Two mast columns of a tote-lifting robot, each 60 x 200 mm with its middle 370 to either side of the centre line, need a tie across their tops; 300 a year. From each column's middle, x outward and y rearward, the M10 ports in its end lie at (14, ±86) and (4, ±28). A roller track leaves its inner edge open from y = -89 to -33. The tie also bears a belt idler at (-50, -61), hung on two M8 screws 22 apart across the robot, which pulls down with 3.5 kN at peak, and a rubber end buffer at (-73, 6), on a post of 30 mm diameter with an M10 fixing, that may push up with 3 kN. A beacon and an aerial with M16 x 1.5 stems stand over the columns' middles.

Idlers and buffers hang just inside the columns. The idler presses the beam onto the column's edge on both sides of the track, 20 mm farther out, so its 3.5 kN brings only 70 N m. The buffer lifts the beam against the nearest screws, 77 mm away, and its 3 kN brings 231 N m. A flat strip of 236 x 6 mm would see 163 MPa from that. With a leg bent down along each long edge, 56 mm high in all, the stress falls to about 22 MPa.

That is for the beam as a whole. The buffer pushes in the middle of the flat, over 100 mm from either leg, and there the flat bends by itself. As a plate held along two edges 224 mm apart and pushed over the post's 30 mm, it sees about 160 MPa. 5052-H32 typically yields at 193 MPa, but is only guaranteed to about 160 MPa, so nothing is in hand. An aluminium disc of 70 mm diameter, 10 mm thick, must go between post and flat: pushed over 70 mm, the flat sees about 115 MPa. The post becomes 10 mm shorter and its screw 10 mm longer.

So the beam is a channel of 6 mm 5052-H32 aluminium, 800 mm long, laser-cut, bent, drilled, tapped and anodised. This grade takes the 10 mm inside bends.

The legs hang outside the columns with 12 mm of room, so the flat rests on both sawn ends. Eight M10 screws go into the ports. The M16 stems screw straight into the 6 mm flat.

CAD program (FreeCAD, mm):

```python
"""Top beam. The origin lies on the robot's centre line, midway between the columns' middles and level with their tops; y points rearward."""

import FreeCAD as App
import Part
from FreeCAD import Vector

SIDES = {1: "left", -1: "right"}


def pairs(*points):
    """Each point and its mirror image across the first coordinate."""
    return [(s * p[0], *p[1:]) for p in points for s in SIDES]


CLEAR = {3: 3.4, 4: 4.5, 5: 5.5, 6: 6.6, 8: 9, 10: 11, 12: 13.5, 14: 15.5}
COLUMN_X = 370
COLUMN_Y = 310
COLUMN_W = 60
COLUMN_D = 200
COLUMN_OUT = COLUMN_X + COLUMN_W / 2
COLUMN_PORTS = [(14, -86), (14, 86), (4, -28), (4, 28)]
LIFT_Y = 249
LIFT_BELT_X = 320
YOKE_SCREWS = pairs((11, 0))
TOP_BUFFER = (297, 316)
TOP_BEAM_T, TOP_BEAM_H = 6, 56


def rounded_block(y, z0, z1, r):
    """A block as long as the beam, with its two long top edges rounded."""
    block = Part.makeBox(2 * COLUMN_OUT, 2 * y, z1 - z0, Vector(-COLUMN_OUT, -y, z0))
    edges = [e for e in block.Edges
             if abs(e.CenterOfMass.x) < 1e-6 and abs(e.CenterOfMass.z - z1) < 1e-6]
    return block.makeFillet(r, edges)


def holes(d, z0, z1, points):
    return [Part.makeCylinder(d / 2, z1 - z0, Vector(x, y, z0)) for x, y in points]


y, hem = COLUMN_D / 2 + 12, TOP_BEAM_T - TOP_BEAM_H
outside = rounded_block(y + TOP_BEAM_T, hem, TOP_BEAM_T, 10 + TOP_BEAM_T)
inside = rounded_block(y, hem, 0, 10)
part = outside.cut(inside)

cutters = holes(CLEAR[10], 0, TOP_BEAM_T, pairs(*[(COLUMN_X + px, py) for px, py in COLUMN_PORTS]))
cutters += holes(CLEAR[10], 0, TOP_BEAM_T, pairs((TOP_BUFFER[0], TOP_BUFFER[1] - COLUMN_Y)))
cutters += holes(CLEAR[8], 0, TOP_BEAM_T, pairs(*[(LIFT_BELT_X + px, LIFT_Y - COLUMN_Y) for px, _ in YOKE_SCREWS]))
cutters += holes(16, 0, TOP_BEAM_T, pairs((COLUMN_X, 0)))  # M16 x 1.5 for beacon and aerial

result = part.cut(Part.makeCompound(cutters)).removeSplitter()
Part.show(result)
```
